We need a mounting for the small motor that turns the rover's sensor mast through a toothed belt. Use the motor's shaft axis as datum, x towards the mast, whose axis is 475 mm ahead.

Four posts with M5 threads stand below at x −38 and 58, y ±42. The motor hangs underneath and weighs 170 g. Its 6.35 mm shaft passes up, with M4 threads at x ±15. A potentiometer with an M10 bush, 8 mm long, also hangs there at x 24, y 32, and is geared to the motor's shaft. Its nut is 5 mm high.

The belt is endless, 1,075 mm long, on pulleys with flanges 2.5 mm high. Its pull reaches 121 N. The technicians must be able to fit it and set its tension. Dry outdoor use; one is needed.

An endless belt over flanged pulleys has to be slack when it goes on, so this plate slides. The four post holes are slots 5.5 mm wide that allow 4 mm of movement either way along x. Moving 4 mm forward frees 8 mm of belt; pulling back sets the tension.

Motor and potentiometer sit on the same plate, so their gears keep their 40 mm spacing however the belt is adjusted.

It is laser-cut from 3 mm 5052-H32 sheet, flat, with no folds. With the 5 mm nut, that thickness uses up the potentiometer's 8 mm bush exactly. The plate measures 120 × 102 mm, which leaves at least 5 mm outside the slots. The motor's shaft gets a 10.3 mm hole, the same as the potentiometer's bush, and the motor's screws get 4.5 mm holes.

The part in build123d (millimetres):

```python
"""Motor plate. It slides on its posts to tension the belt."""

from build123d import *

Z = Vector(0, 0, 1)
UNDER = (Align.CENTER, Align.CENTER, Align.MAX)


def corners(dx, dy, x=0, y=0):
    return [(x + i * dx / 2, y + j * dy / 2) for i in (-1, 1) for j in (-1, 1)]


def pair(dx, dy=0, x=0, y=0):
    return [(x + i * dx / 2, y + i * dy / 2) for i in (-1, 1)]


def level(points, z):
    return [(x, y, z) for x, y in points]


CLEAR = {3: 3.4, 4: 4.5, 5: 5.5, 6: 6.6, 8: 9}
POT_HOLE = 10.3
MOTOR_PLATE_T = 3
MOTOR_POSTS, MAST_MOTOR_SCREWS, MAST_POT = corners(96, 84, 10), pair(30), (24, 32)
BELT_TAKE_UP = 8


def holes(d, depth, out, mouths):
    """Plain holes that go in at the mouths of a face which looks along out."""
    with Locations(*[Plane(p, z_dir=out).location for p in mouths]):
        Cylinder(d / 2, depth, align=UNDER, mode=Mode.SUBTRACT)


with BuildPart() as plate:
    with BuildSketch():
        with Locations((10, 0)):
            RectangleRounded(120, 102, 8)
        with Locations(*MOTOR_POSTS):
            SlotCenterToCenter(BELT_TAKE_UP, CLEAR[5], mode=Mode.SUBTRACT)
    extrude(amount=MOTOR_PLATE_T)
    holes(CLEAR[4], MOTOR_PLATE_T, -Z, level(MAST_MOTOR_SCREWS, 0))
    holes(POT_HOLE, MOTOR_PLATE_T, -Z, level([(0, 0), MAST_POT], 0))

result = plate.part
```
